Welding current in a turning faceplate must not reach the gear reducer that drives it, and this piece separates the two. From the common axis, the reducer's adapter offers a flat face 270 mm across with a spigot 113.95 mm in diameter and 7 mm long. Sixteen 26 mm counterbores for the adapter's own screws open in that face, on a 170 mm circle. The faceplate has a register 120 mm in diameter and 6 mm deep. Twelve M16 screws in 17.8 mm sleeves pass on a 220 mm circle, and a 12 mm dowel at 115 mm radius, 285 degrees, which stands in a laminate bush in the faceplate. The screws clamp with about 100 kN each, and up to 12,250 N m must cross the joint by friction. The air may be damp. The joint has to stay centred; 80 pieces a year.

Phenolic laminate insulates and stands the clamping: 1,200 kN over the about 34,000 mm² that holes and counterbores leave is 35 MPa. The torque then needs a friction of 12,250 / (0.11 x 1,200,000) = 0.093. A thin disc settles less than a thick one, so it is 3 mm thick and covers the full 270 mm face.

A flat disc would leave the spigot free to touch the register. A collar therefore stands 5 mm into it, with a bore of 114 and an outside of 119.8 mm. The 0.2 mm of play is for swelling in damp air. The spigot ends 1 mm short of the collar's end. Screw holes are 18.5 mm, and the dowel's is 13.5, so the dowel never bears on the disc. It is milled from sheet in one set-up, collar up, which keeps collar and bore concentric.

CAD program (build123d, mm):

```python
"""Insulating disc. z = 0 is its face on the faceplate, and z = 3 that on the adapter; the collar points down, to -z."""

import math
from build123d import *

def polar(radius, angle):
    return radius * math.cos(math.radians(angle)), radius * math.sin(math.radians(angle))


def bolt_circle(diameter, count, start=0):
    return [polar(diameter / 2, start + 360 * k / count) for k in range(count)]


CLEAR = {6: 7, 8: 9, 10: 11, 12: 13.5, 16: 18, 20: 22}
INSULATION_T = 3
SLEEVE_CLEAR = {12: 14.5, 16: 18.5}
LAMINATE_PLAY = 0.2
ADAPTER_D = 270
FACE_PILOT, FACE_PILOT_L = 120, 5
COLLAR_BORE = FACE_PILOT - 2 * INSULATION_T
FACE_SCREWS = bolt_circle(220, 12)
FACE_DOWEL, HEAD_DOWEL_D = polar(115, 285), 12  # the head's dowel stands in a laminate bush
DISC_SECTION = (
    [(FACE_PILOT - LAMINATE_PLAY, -FACE_PILOT_L), (FACE_PILOT - LAMINATE_PLAY, 0), (ADAPTER_D, 0), (ADAPTER_D, INSULATION_T)],
    [(COLLAR_BORE, -FACE_PILOT_L), (COLLAR_BORE, INSULATION_T)])


def chamfered(section):
    """The outside and the inside as (radius, z), each chamfer worked into two corners."""
    outside, inside = section
    loop = [(p[0] / 2, p[1], p[2] if len(p) > 2 else 0) for p in outside + inside[::-1]]
    corners = []
    for k, (r, z, c) in enumerate(loop):
        beside = [(q[0] - r, q[1] - z) for q in (loop[k - 1], loop[(k + 1) % len(loop)])]
        corners.append([(r + c * a / math.hypot(a, b), z + c * b / math.hypot(a, b)) for a, b in beside] if c else [(r, z)])
    return sum(corners[:len(outside)], []), sum(corners[len(outside):], [])[::-1]


def half_section(section):
    outside, inside = chamfered(section)
    with BuildSketch(Plane.XZ) as sketch:
        Polygon(*outside, *inside[::-1], align=None)
    return sketch.sketch


with BuildPart() as part:
    revolve(half_section(DISC_SECTION), Axis.Z)
    with Locations(*FACE_SCREWS):
        Hole(SLEEVE_CLEAR[16] / 2)
    with Locations(FACE_DOWEL):
        Hole(CLEAR[HEAD_DOWEL_D] / 2)

result = part.part
```
